Two of these insulating blocks separate the three poles of a 630 A changeover switch. Datum: shaft axis, first seam at z = 0, second at z = 65 mm; x back, y up.
- Blades swing at 50 mm radius about pole centres z = -3 and 62.
- Two rotor journals, 36.8 mm, meet at z = 25; their 40 mm hubs end at z = 9 and 50.
- Three 6 mm terminals lie against the second seam. The upper is 35 mm wide at x = 0, with ears to x = ±47 at y 41.5 to 50.5. The lower two are centred on x = ±34, with keys to ±51 at y -42 to -48.5.
- Four pads, 8 x 3 mm, at (±40, ±46) press on them.
- Studs in 10 mm tubes at (-8, ±42) pull 5 kN each; the upper terminal has a 17.5 mm hole there.
- 2 mm panes stand at x = -52.5.
- Blades visible from the front; heat escapes.
- 40,000 a year.

Live copper on both sides and 40,000 pieces a year point to compression moulded bakelite. The mould parts at z = 29.5, inside the 5 mm wall between the poles, so both chambers draw straight out with 1 degree of draft.

- A sleeve on each side of the wall carries the journals in one bore, 37.2 mm at its mouths.
- The terminal pockets are 6.2 mm deep, so the seam closes on a 6 mm bar. The pads sit in deeper wells and are squeezed by 0.55 mm.
- A 16.5 mm collar passes through the upper terminal's hole. It leaves about 118 mm2 round the tube, so 5 kN gives 42 MPa in compression and the copper carries none of it.
- Four tongues, 3.5 mm high, align the next housing and lengthen the path along the seam beside the keys.
- The front is open 71 mm high, with grooves for the panes. Three slots at the back of each chamber let warm air out.

The model, in CadQuery:

```python
"""Middle housing."""

from math import atan, copysign, degrees, radians, tan
import cadquery as cq

HEIGHT = 208
AXIS = HEIGHT / 2
PITCH = 65
DRAFT, FIT_DRAFT = 1, 0.6
PLAY = 0.2
BAR_T, PALM_W = 6, 35
LOWER_X, LOWER_CHAMFER = 34, 9
CONTACT_Y, CONTACT_IN, CONTACT_OUT, CONTACT_R = 24, 21.5, 47, 6
KEY_X, KEY_Y, NOTCH_Y = 51, (42, 48.5), 58  # a key locks the lower terminal in the solid corner
CLAW_X, CLAW_Y, CLAW_W = 12.5, (35, 54), 6  # two claws embrace the middle block, and take the lug's torque with the key
FLARE_Y, FLARE_SLOPE = 68, 0.75  # the common terminal widens below its palm
WING_X, WING_KNEE, WING_ANGLE = 44, 31, 20  # its wings rise outward, and make 4 degrees after the lower contacts
EAR_Y, THROAT = (41.5, 50.5), (35, 34.5)  # it stands on two ears, over teeth of the housing
POCKET = BAR_T + PLAY  # the seams close on the thickest bar
PAD_D, PAD_T, PAD_SQUEEZE, PAD_AT = 8, 3, 0.55, (40, 46)  # pads press the terminals against the next housing
CORNERS = [(x, y) for x in (1, -1) for y in (1, -1)]
PADS = [(x * PAD_AT[0], y * PAD_AT[1]) for x, y in CORNERS]
BODY, BODY_R = 112, 7
CROWN = 0.4  # the outside falls this much toward each seam for draft
WALL, PARTITION = 5.5, 5
MIDDLE_PARTING = (PITCH - BAR_T) / 2
CHAMBER_R = 52
CHAMBER_Y = 49
CHAMBER_FRONT = 47.5
CORING_D = 4.5
WINDOW_W, WINDOW_H, MULLION = 41, 71, 3
PANE_T, PANE_X, PANE_GRIP = 2, 52.5, 2  # the pane stands in grooves
SLEEVE_R = 22
BARRIER_TOP, BARRIER_W = 21.5, (5, 14)
VENT_W, VENT_H, VENT_PITCH = 28, 5, 14
STUDS = [(-8, 42), (-8, -42)]
TUNNEL_R = 10.5
TUBE_D = 10
TUBE_PLAY = 0.3
COLLAR_D = 16.5
TONGUE_X, TONGUE_Y, TONGUE_H, TONGUE_PLAY = (47.5, 53.4), (39.5, 51), 3.5, 0.15  # align the housings, and bar the seam round each key
HUB_HALF = 12
JOURNAL_R = 18.4
END_PLAY = 0.3


def rounded(corners, z, inset):
    """The wire inside corners (x, y, radius) at height z, moved inward by inset."""
    following = corners[1:] + corners[:1]
    if sum(p[0] * q[1] - q[0] * p[1] for p, q in zip(corners, following)) < 0:
        corners = corners[::-1]  # counterclockwise, so that inward is left
    points = [cq.Vector(x, y, 0) for x, y, _ in corners]
    wire = cq.Workplane("XY", origin=(0, 0, z))
    for i, point in enumerate(points):
        r = corners[i][2]
        a = (point - points[i - 1]).normalized()
        b = (points[(i + 1) % len(points)] - point).normalized()
        left_a, left_b = cq.Vector(-a.y, a.x, 0), cq.Vector(-b.y, b.x, 0)
        miter = (left_a + left_b) * (1 / (1 + a.dot(b)))
        turn = copysign(1, a.cross(b).z)
        center = point + miter * (turn * r)
        reach = inset - turn * r  # from the arc's center, along the left normals
        first = center + (left_a if r else miter) * reach
        wire = wire.lineTo(first.x, first.y) if i else wire.moveTo(first.x, first.y)
        if r:
            middle, last = center + miter.normalized() * reach, center + left_b * reach
            wire = wire.threePointArc((middle.x, middle.y), (last.x, last.y))
    return wire.close().val()


def drafted(corners, start, end, angle=DRAFT, play=0):
    """The outline, widened by play at z = start, drawn to z = end and shrinking by its draft."""
    shrink = abs(end - start) * tan(radians(angle))
    return cq.Solid.makeLoft([rounded(corners, start, -play), rounded(corners, end, shrink - play)], True)


def taper_pin(d, start, end, at=(0, 0), angle=FIT_DRAFT):
    """A round pin of diameter d at z = start, shrinking by its draft toward z = end."""
    tip = d / 2 - abs(end - start) * tan(radians(angle))
    return cq.Solid.makeCone(d / 2, tip, abs(end - start), cq.Vector(*at, start), cq.Vector(0, 0, end - start))


def common_outline():
    half = PALM_W / 2
    side = [
        (*COMMON_EDGE[-2], 10), (*COMMON_EDGE[-1], 3), (WING_X, THROAT[1], 2), (*THROAT, 3), (THROAT[0], EAR_Y[0], 3),
        (CONTACT_OUT, EAR_Y[0], 1.5), (CONTACT_OUT, EAR_Y[1], 1.5), (half + (FLARE_Y - EAR_Y[1]) * FLARE_SLOPE, EAR_Y[1], 3), (half, FLARE_Y, 3), (half, AXIS, 3),
    ]
    return side + [(-x, y, r) for x, y, r in reversed(side)]


def lower_outline():
    """The rear one; the front one is the same piece turned over."""
    inner, outer, (high, low) = LOWER_X - PALM_W / 2, LOWER_X + PALM_W / 2, CLAW_Y
    corners = [
        (CONTACT_OUT, CONTACT_Y, CONTACT_R), (CONTACT_IN, CONTACT_Y, 3),
        (CLAW_X, high - CLAW_W, 3), (CLAW_X, high, 1.5), (inner, high, 1.5), (inner, low, 1.5), (CLAW_X, low, 1.5), (CLAW_X, low + CLAW_W, 1.5), (inner, low + CLAW_W, 1.5),
        (inner, AXIS - LOWER_CHAMFER, 6), (inner + LOWER_CHAMFER, AXIS, 6), (outer - LOWER_CHAMFER, AXIS, 6), (outer, AXIS - LOWER_CHAMFER, 6),
        (outer, NOTCH_Y, 1.5), (CONTACT_OUT, NOTCH_Y, 1.5), (CONTACT_OUT, KEY_Y[1], 1.5), (KEY_X, KEY_Y[1], 1.5),
        (KEY_X, KEY_Y[0], 1.5), (CONTACT_OUT, KEY_Y[0], 1.5),
    ]
    return [(x, -y, r) for x, y, r in corners]


WING_Y = CONTACT_Y + (WING_X - WING_KNEE) * tan(radians(WING_ANGLE))
COMMON_EDGE = [(-WING_X, WING_Y), (-WING_KNEE, CONTACT_Y), (WING_KNEE, CONTACT_Y), (WING_X, WING_Y)]


def housing_half(length, room, recess, seats):
    """One side of a pole, from the seam at z = 0 to its widest section at z = length.
    room and recess are measured from the pole's middle; seats: this side carries the terminals."""
    pole = BAR_T / 2 if seats else -BAR_T / 2
    floor = pole + room
    buttress = (-STUDS[1][0], STUDS[1][1])  # backs the rear contact, as the lower stud's tunnel backs the front one

    chamber = (
        cq.Workplane("XY")
        .center(BODY / 2 - CHAMBER_FRONT, 0)
        .rect(BODY, 2 * CHAMBER_Y)
        .extrude(floor, taper=DRAFT)
        .intersect(taper_pin(2 * CHAMBER_R, 0, floor, angle=DRAFT))
    )
    tunnel_r = TUNNEL_R + floor * tan(radians(DRAFT))
    for x, y in [*STUDS, buttress] if seats else STUDS:
        tunnel = (
            cq.Workplane("XY")
            .center(x, y + y / 2)
            .slot2D(abs(y) + 2 * TUNNEL_R, 2 * TUNNEL_R, 90)
            .workplane(offset=floor)
            .slot2D(abs(y) + 2 * tunnel_r, 2 * tunnel_r, 90)
            .loft(ruled=True)
        )
        chamber = chamber.cut(tunnel)
    if seats:  # a barrier between the lower contacts
        top, root = (w / 2 for w in BARRIER_W)
        barrier = [(-root, -CHAMBER_Y, 0), (root, -CHAMBER_Y, 0), (top, -BARRIER_TOP, 0), (-top, -BARRIER_TOP, 0)]
        chamber = chamber.cut(drafted(barrier, 0, floor, -DRAFT))

    opening = (
        cq.Workplane("XY")
        .center(-BODY / 2, 0)
        .rect(BODY / 2, WINDOW_H)
        .extrude(pole + WINDOW_W / 2, taper=FIT_DRAFT)
    )
    rebate = (
        cq.Workplane("XY")
        .center(PANE_T / 2 + PLAY / 2 - PANE_X - WALL, 0)
        .rect(2 * WALL, WINDOW_H)
        .extrude(pole + recess, taper=FIT_DRAFT)
    )
    groove_l = pole + (PITCH - MULLION) / 2
    ease = PLAY + 2 * groove_l * tan(radians(FIT_DRAFT))
    groove = (
        cq.Workplane("XY")
        .center(-PANE_X, 0)
        .rect(PANE_T + ease, WINDOW_H + 2 * PANE_GRIP + ease)
        .extrude(groove_l, taper=FIT_DRAFT)
    )
    vents = (
        cq.Workplane("XY")
        .center(CHAMBER_R, 0)
        .rarray(1, VENT_PITCH, 1, 3)
        .rect(3 * WALL, VENT_H)
        .extrude(pole + VENT_W / 2, taper=DRAFT)
    )
    (inner, outer), (low, high) = TONGUE_X, TONGUE_Y
    tongues = [
        [(u * x, v * y, r) for x, y, r in ((inner, low, 0.5), (outer, low, 2.5), (outer, high, 2.5), (inner, high, 0.5))]
        for u, v in CORNERS
    ]

    shell = [(-BODY / 2, -BODY / 2, BODY_R), (BODY / 2, -BODY / 2, BODY_R), (BODY / 2, BODY / 2, BODY_R), (-BODY / 2, BODY / 2, BODY_R)]
    half = cq.Workplane(obj=drafted(shell, length, 0, degrees(atan(CROWN / length)))).cut(chamber)
    for at in PADS:
        half = half.cut(taper_pin(CORING_D, 0, floor, at))
    half = half.cut(opening).cut(rebate).cut(groove).cut(vents)
    mouth = pole + HUB_HALF + END_PLAY  # the sleeve carries the rotor's journal
    half = half.union(taper_pin(2 * SLEEVE_R + 2 * (floor - mouth) * tan(radians(DRAFT)), floor, mouth, angle=DRAFT))
    half = half.cut(taper_pin(2 * (JOURNAL_R + PLAY), mouth, length))
    for at in STUDS:
        half = half.cut(taper_pin(TUBE_D + TUBE_PLAY + 2 * length * tan(radians(FIT_DRAFT)), 0, length, at))
    if seats:
        for tongue in tongues:
            half = half.union(drafted(tongue, 0, -TONGUE_H, 3 * DRAFT))
        collar = taper_pin(COLLAR_D, -TONGUE_H, POCKET, STUDS[0], -FIT_DRAFT)
        half = half.cut(cq.Workplane(obj=drafted(common_outline(), -TONGUE_H, POCKET, FIT_DRAFT, PLAY)).cut(collar))
        for outline in (lower_outline(), [(-x, y, r) for x, y, r in lower_outline()]):
            half = half.cut(drafted(outline, -TONGUE_H, POCKET, FIT_DRAFT, PLAY))
        for at in PADS:
            half = half.cut(taper_pin(PAD_D + 3 * PLAY, 0, BAR_T + PAD_T - PAD_SQUEEZE, at))
        half = half.cut(taper_pin(TUBE_D, 0, floor, buttress))
    else:
        for tongue in tongues:
            half = half.cut(drafted(tongue, 0, TONGUE_H + PLAY, 3 * DRAFT, TONGUE_PLAY))
    return half


room, recess = (PITCH - PARTITION) / 2, (PITCH - MULLION) / 2
housing = housing_half(MIDDLE_PARTING, room, recess, False).union(
    housing_half(PITCH - MIDDLE_PARTING, room, recess, True).mirror("XY", (0, 0, PITCH / 2))
)

result = housing
```
